A spraying drone's body has a front and a rear frame, 206 mm apart. This piece joins them on the right side, beside the tank.

Positions are from the common centre line of the frames' spigots.

- Each frame has a hollow spigot 50 mm long, 28.54 mm wide and 55.04 mm high over its pressed corners.
- M4 screws pass across the spigots 16 and 42 mm from each frame's face, 22 mm above and below the line. They enter from outboard, where a driver has room.
- Top face: 30 mm above, under the tank's pad. Underside: 30 mm below, on a leg's flange.
- Outer face: 16.75 mm outboard, flush with the frames. The tank begins 21.75 mm inboard.
- Two 3.9 mm tapping screws for the leg enter from below, 8 mm behind the front frame's face, 8.25 mm inboard and 2.75 mm outboard.
- Load: 142 N m of upward bending, and 210 N from the tank at twice its weight.
- Wet with pesticide; 2,000 a year.

The section is the same from end to end, so I extrude it in 6063-T6, saw it to 206 mm and drill it. Anodising protects it from the spray.

It is a box of 36 x 60 mm. Top, bottom and outer wall are 2.5 mm. The inner wall is 5 mm, because the M4 screws come from outside and need a thread at their far end: 5 mm gives over five turns, even to screws that end 1 mm short of its far side, without nuts that nobody could reach beside the tank. That still leaves 2.5 mm to the tank.

The cavity is drawn at its least size, 28.5 x 55 mm, which gives 0.04 mm of press on the spigots' corners. Extrusion can't hold that press: such a cavity strays by 0.2 to 0.3 mm either way, so with an even tolerance some beams would jam and others rock. I therefore let it grow but not shrink, to 28.5 to 28.9 mm by 55 to 55.6 mm, and have the spigots bedded in epoxy. It fills the play, which is at most 0.36 mm in width and 0.56 mm in height, and a jig holds the frames in line until it is hard. Bending is no problem: 142 N m over 7,400 mm³, counted through the screw holes, is 19 MPa, and 21 MPa with the largest cavity. The outer wall has 4.5 mm clearance holes. Two 3.2 mm pilot holes in the underside take the leg's tapping screws.

CAD program (CadQuery, mm):

```python
"""Right beam. The origin is the middle of its box, 1.25 mm inboard of the spigots' centre line; x points to the front frame, y inboard and z up."""

import cadquery as cq

CLEAR = {3: 3.4, 4: 4.5, 6: 6.6}  # ISO 273 clearance holes
PILOT = {3: 2.4, 4: 3.2}  # for ST2.9 and ST3.9 tapping screws
FLOOR_Z, DECK_Z = 610, 670
FRONT_FACE, REAR_FACE, HALF_WIDTH = 133, -73, 170
BEAM_WIDE, BEAM_WALL, BEAM_INNER_WALL, BEAM_R = 36, 2.5, 5, 1.5  # the inner wall is tapped
BEAM_LONG, BEAM_HIGH = FRONT_FACE - REAR_FACE, DECK_Z - FLOOR_Z
BEAM_MID = ((FRONT_FACE + REAR_FACE) / 2, HALF_WIDTH - BEAM_WIDE / 2, (FLOOR_Z + DECK_Z) / 2)
BEAM_SCREW_IN, BEAM_SCREW_UP = (16, 42), 22
LEG_X = 150
LEG_SCREW_X, LEG_SCREW_Y = 25, (145, 156)

SIDES = (1, -1)  # left, right
BEAM_SCREWS = [(x, BEAM_MID[2] + z) for x in (*(FRONT_FACE - d for d in BEAM_SCREW_IN), *(REAR_FACE + d for d in BEAM_SCREW_IN)) for z in (-BEAM_SCREW_UP, BEAM_SCREW_UP)]
LEG_SCREWS = [(x + dx, s * y) for x in (LEG_X, -LEG_X) for s in SIDES for dx in (-LEG_SCREW_X, LEG_SCREW_X) for y in LEG_SCREW_Y]

side = -1

# the beam's screw holes, then its pilot holes for the leg socket
across = [(x - BEAM_MID[0], z - BEAM_MID[2]) for x, z in BEAM_SCREWS]
below = [(x - BEAM_MID[0], y - side * BEAM_MID[1]) for x, y in LEG_SCREWS if REAR_FACE < x < FRONT_FACE and y * side > 0]

# the least cavity: tolerance +0.4/0 in width, +0.6/0 in height
cavity = (
    cq.Workplane("XY")
    .box(BEAM_LONG, BEAM_WIDE - BEAM_WALL - BEAM_INNER_WALL, BEAM_HIGH - 2 * BEAM_WALL)
    .edges("|X")
    .fillet(1)
    .translate((0, side * (BEAM_INNER_WALL - BEAM_WALL) / 2, 0))
)

clearance_holes = cq.Workplane("XZ").pushPoints(across).circle(CLEAR[4] / 2).extrude(-side * BEAM_WIDE)
tapped_holes = cq.Workplane("XZ").pushPoints(across).circle(4 / 2).extrude(side * BEAM_WIDE)  # M4
pilot_holes = (
    cq.Workplane("XY")
    .workplane(offset=-BEAM_HIGH)
    .pushPoints(below)
    .circle(PILOT[4] / 2)
    .extrude(BEAM_HIGH / 2 + 2 * BEAM_WALL)
)

result = (
    cq.Workplane("XY")
    .box(BEAM_LONG, BEAM_WIDE, BEAM_HIGH)
    .edges("|X")
    .fillet(BEAM_R)
    .cut(cavity)
    .cut(clearance_holes)
    .cut(tapped_holes)
    .cut(pilot_holes)
)
```
